At the tail of an inspection robot a recess in the body holds the operator's buttons and two aerials. This part is its floor. Datum: midway between the tops of two M4 posts that stand 48 mm to each side; forward and up are positive.

- Stop button, 22 mm panel type: 59 mm right, 34 forward, 28 up. Power button, 19 mm: 56 left, otherwise the same. Both lean back 17° toward the user, and have 14 mm of thread under the bezel.
- Aerial sockets, M12, upright: 51 to each side, 75 forward, seat 44 up. They have 16 mm of thread under the flange.
- A trim frame, itself glued to the body shell, is glued on top. The inner edge of its flat underside runs through (81, 7, 20.5), (64, 98, 58.5), (49, 128, 73.5) and (28, 138, 76.5), mirrored on the left.
- A 70 mm wide column stands in the middle, as far as 130 forward. The floor must slide off forwards past it.
- The stop button is struck by hand.

Yearly need: 80.

Two tilted buttons, two upright sockets and a rim that climbs 56 mm would need several set-ups on a mill, or a costly mould. At 80 a year I sinter it in black PA12, where this shape costs nothing extra.

The floor is a 4.5 mm plate leaning 17°, so both buttons sit square on it and their nuts still find thread. The aerials must stand upright, so each gets a level 22 mm seat on a boss through the sloping floor, with a flat underneath for its nut.

A thin wall rises from the floor to the trim's flat underside and follows its edge; that gives the glue a seat along both sides and the front. The screws stand in 12 mm bosses right on the posts, which take a blow on the stop button down into the chassis. The button sits 36 mm from the nearer post, though, so the blow also tips the floor down in front. There the wall hangs from the trim by its glue, so that seam must be sound along its whole length.

A slot 71 mm wide takes the column. It reaches 132 mm forward and is open at the rear, which lets the floor slide off with the column in place.

CAD program (CadQuery, mm):

```python
"""Button deck. x right, y forward, z up, in the robot's own axes: the brief's datum lies at (0, -334, 355)."""

import math
import cadquery as cq

SIDES = (1, -1)
CLEARANCE = {3: 3.4, 4: 4.5, 5: 5.5, 6: 6.6}
COUNTERBORE = {3: 6.5, 4: 8, 5: 10, 6: 11}


def pair(x, y):
    return [(side * x, y) for side in SIDES]


DECK_Z = 290
TAIL_POST_L = 65
WELL = [((46, -362, 374), (46, -352, 371)), ((97, -334, 385), (81, -327, 378)), ((77, -232, 430), (64, -236, 416)),
        ((58, -196, 447), (49, -206, 431)), ((30, -186, 449), (28, -196, 434))]  # outer and inner edge of the trim
WELL_FLOOR = cq.Plane(origin=(0, -327, 374.5), xDir=(1, 0, 0),
                      normal=(0, -math.sin(math.radians(17)), math.cos(math.radians(17))))
STOP_AT, POWER_AT = (59, 28), (-56, 28)
ANTENNAS, ANTENNA_Z = pair(51, -259), 399
WELL_POSTS = pair(48, -334)
WELL_T = 4.5
TRIM_INNER_T = 2.5
TRIM_SEAT = 0.2
PANEL_HOLE = 12.4
COLUMN_HALF = 35
COLUMN_REAR = -203


def both_sides(points):
    """Half an outline, and its mirror image across x = 0."""
    return [*points, *[(-p[0], *p[1:]) for p in reversed(points)]]


def rods(spots, z, d, length):
    """Cylinders that run up from height z."""
    return cq.Workplane("XY", origin=(0, 0, z)).pushPoints(spots).circle(d / 2).extrude(length)


def well_stations(first=0):
    half = WELL[first:]
    return [*half, *[tuple((-x, y, z) for x, y, z in edges) for edges in reversed(half)]]


def across_trim(outer, inner, share, z):
    """The spot at that share of the trim's width from its inner edge, at height z."""
    spot = cq.Vector(*inner) * (1 - share) + cq.Vector(*outer) * share
    return (spot.x, spot.y, z)


def trim_seat(outer, inner):
    """Both edges of the flat under the trim."""
    return [across_trim(outer, inner, share, inner[2] - TRIM_INNER_T) for share in (0, TRIM_SEAT)]


def plate(start, end):
    """A wide slab between two heights above the well's floor."""
    return cq.Workplane(WELL_FLOOR).workplane(offset=start).center(0, 70).rect(240, 260).extrude(end - start)


slot = COLUMN_HALF + 0.5
floor = (
    cq.Workplane("XY", origin=(0, 0, 340))
    .polyline(both_sides([across_trim(*edges, TRIM_SEAT / 2, 0)[:2] for edges in WELL]))
    .close()
    .extrude(110)
    .cut(plate(0, 100))
)

tops = [trim_seat(*edges) for edges in well_stations(1)]
sections = [
    cq.Wire.makePolygon([cq.Vector(*p) for p in (a, b, (b[0], b[1], 340), (a[0], a[1], 340))], close=True)
    for a, b in tops
]
post_z = DECK_Z + TAIL_POST_L
deck = (
    cq.Workplane(obj=cq.Solid.makeLoft(sections, True))
    .union(floor)
    .cut(plate(-100, -WELL_T))
    .union(rods(ANTENNAS, ANTENNA_Z - 10, 22, 10))
    .union(rods(WELL_POSTS, post_z, 12, 15))
    .cut(cq.Workplane("XY").box(2 * slot, COLUMN_REAR + 1 + 400, 110, centered=(True, False, False))
         .translate((0, -400, 340)))
    .cut(rods(ANTENNAS, ANTENNA_Z, 22, 10))
    .cut(rods(ANTENNAS, ANTENNA_Z - 10, PANEL_HOLE, 10))
    .cut(rods(ANTENNAS, ANTENNA_Z - 16, 23, 6))
    .cut(rods(WELL_POSTS, post_z, CLEARANCE[4], 10))
    .cut(rods(WELL_POSTS, post_z + 10, COUNTERBORE[4], 12))
)
for at, d in ((STOP_AT, 22.3), (POWER_AT, 19.3)):
    deck = deck.cut(cq.Workplane(WELL_FLOOR).moveTo(*at).circle(d / 2).extrude(-WELL_T))

result = deck
```
